- Lines the filling opening in a robot's top cover, leads the liquid into the tank below, and carries a hinged lid.
- Datum: top of the cover, on the mast's axis; y toward the rear.
- Cover: 2.4 thick, with a round-ended opening 90.8 x 50.8 centred at y = 95. Its flat runs from the mast's Ø106 collar to y = 126.
- Tank: roof 6.6 below the datum, opening 93 x 53. Its 16 L level, 28 below the datum, must be visible while pouring.
- Lid: underside at z = 7 when shut; barrel Ø7 x 60 on Ø3 pins along x, at y = 61, z = 9. Its foam seal wants a rim at z = 5.
- Lid magnets: Ø5 x 2, facing down to z = 7 at (±46, 118).
- Splashed with disinfectant; 300 a year.

Hinge lugs, magnet seats, rim and spout belong in one piece, because each extra joint could leak or shift the lid. At 300 a year that shape doesn't justify a mould with slides, so it is sintered in nylon and painted.

The flange is 110 x 69 mm and 2 mm thick. It starts 3 mm behind the mast's collar and ends where the cover begins to round off. The spout is 90 x 50 mm outside, with a 2 mm wall, and leaves 86 x 46 mm to pour through. It reaches down 28 mm, so liquid touching its lower edge means 16 L.

The rim stands at 5 mm. Two Ø10 bosses stand at 7 mm, so the lid stops on them and squeezes its seal by a set amount. Each has a 5.2 mm pocket for a magnet. Two lugs, 8 mm thick and 60.6 mm apart, take the pins in 3.3 mm holes.

The part in FreeCAD (millimetres):

```python
"""Fill neck."""

import FreeCAD as App
import Part
from FreeCAD import Vector

HOUSING_Z = 440
HOUSING_H = 320
GASKET_W = 6
FILL, FILL_Y = (90, 50), 95
PIN_D = 3
HOOD_Z = HOUSING_Z + HOUSING_H + 0.1
HOOD_H = 33
ROOF_Z = HOOD_Z + HOOD_H
NECK = (110, 69)
NECK_T = 2
NECK_DEPTH = 28
NECK_RIM = 3
LID_T = 4
LID_GAP = 2
LID_MAGNETS, LID_MAGNET = [(-46, 118), (46, 118)], (5, 2)  # two pairs; the lid opens with 5 N at its tab
HINGE_Y = 61
KNUCKLE_L = 60
KNUCKLE_R = 3.5
HINGE_LUG = 8
LID_SEAT = NECK_T + NECK_RIM + LID_GAP
HINGE_Z = ROOF_Z + LID_SEAT + LID_T / 2


def fill_outline(grow):
    r = FILL[1] / 2 + grow
    x = (FILL[0] - FILL[1]) / 2
    low, top = FILL_Y - r, FILL_Y + r
    return Part.Face(Part.Wire([
        Part.LineSegment(Vector(-x, low, 0), Vector(x, low, 0)).toShape(),
        Part.Arc(Vector(x, low, 0), Vector(x + r, FILL_Y, 0), Vector(x, top, 0)).toShape(),
        Part.LineSegment(Vector(x, top, 0), Vector(-x, top, 0)).toShape(),
        Part.Arc(Vector(-x, top, 0), Vector(-x - r, FILL_Y, 0), Vector(-x, low, 0)).toShape(),
    ]))


d, high = LID_MAGNET
neck = Part.makeBox(NECK[0], NECK[1], NECK_T, Vector(-NECK[0] / 2, HINGE_Y - 5, 0))
neck = neck.makeFillet(6, [e for e in neck.Edges if e.BoundBox.ZLength > NECK_T / 2])
neck = neck.multiFuse([
    fill_outline(GASKET_W - NECK_T).extrude(Vector(0, 0, NECK_T + NECK_RIM)),
    fill_outline(0).extrude(Vector(0, 0, -NECK_DEPTH)),
])
opening = fill_outline(-NECK_T).translated(Vector(0, 0, -2 * NECK_DEPTH))
neck = neck.cut(opening.extrude(Vector(0, 0, 4 * NECK_DEPTH)))

for x, y in LID_MAGNETS:  # the lid stops on these two bosses
    neck = neck.fuse(Part.makeCylinder(d, LID_SEAT, Vector(x, y, 0)))
    neck = neck.cut(Part.makeCylinder(d / 2 + 0.1, high, Vector(x, y, LID_SEAT - high)))

for side in (-1, 1):
    x = side * (KNUCKLE_L + HINGE_LUG + 0.6) / 2 - HINGE_LUG / 2
    z = HINGE_Z - ROOF_Z
    front, back = HINGE_Y - KNUCKLE_R, HINGE_Y + KNUCKLE_R
    profile = Part.Wire([
        Part.LineSegment(Vector(x, front, 1), Vector(x, back, 1)).toShape(),
        Part.LineSegment(Vector(x, back, 1), Vector(x, back, z)).toShape(),
        Part.Arc(Vector(x, back, z), Vector(x, HINGE_Y, z + KNUCKLE_R), Vector(x, front, z)).toShape(),
        Part.LineSegment(Vector(x, front, z), Vector(x, front, 1)).toShape(),
    ])
    lug = Part.Face(profile).extrude(Vector(HINGE_LUG, 0, 0))
    pin = Part.makeCylinder(PIN_D / 2 + 0.15, HINGE_LUG + 2, Vector(x - 1, HINGE_Y, z), Vector(1, 0, 0))
    neck = neck.fuse(lug.cut(pin))

result = neck.removeSplitter()
Part.show(result)
```
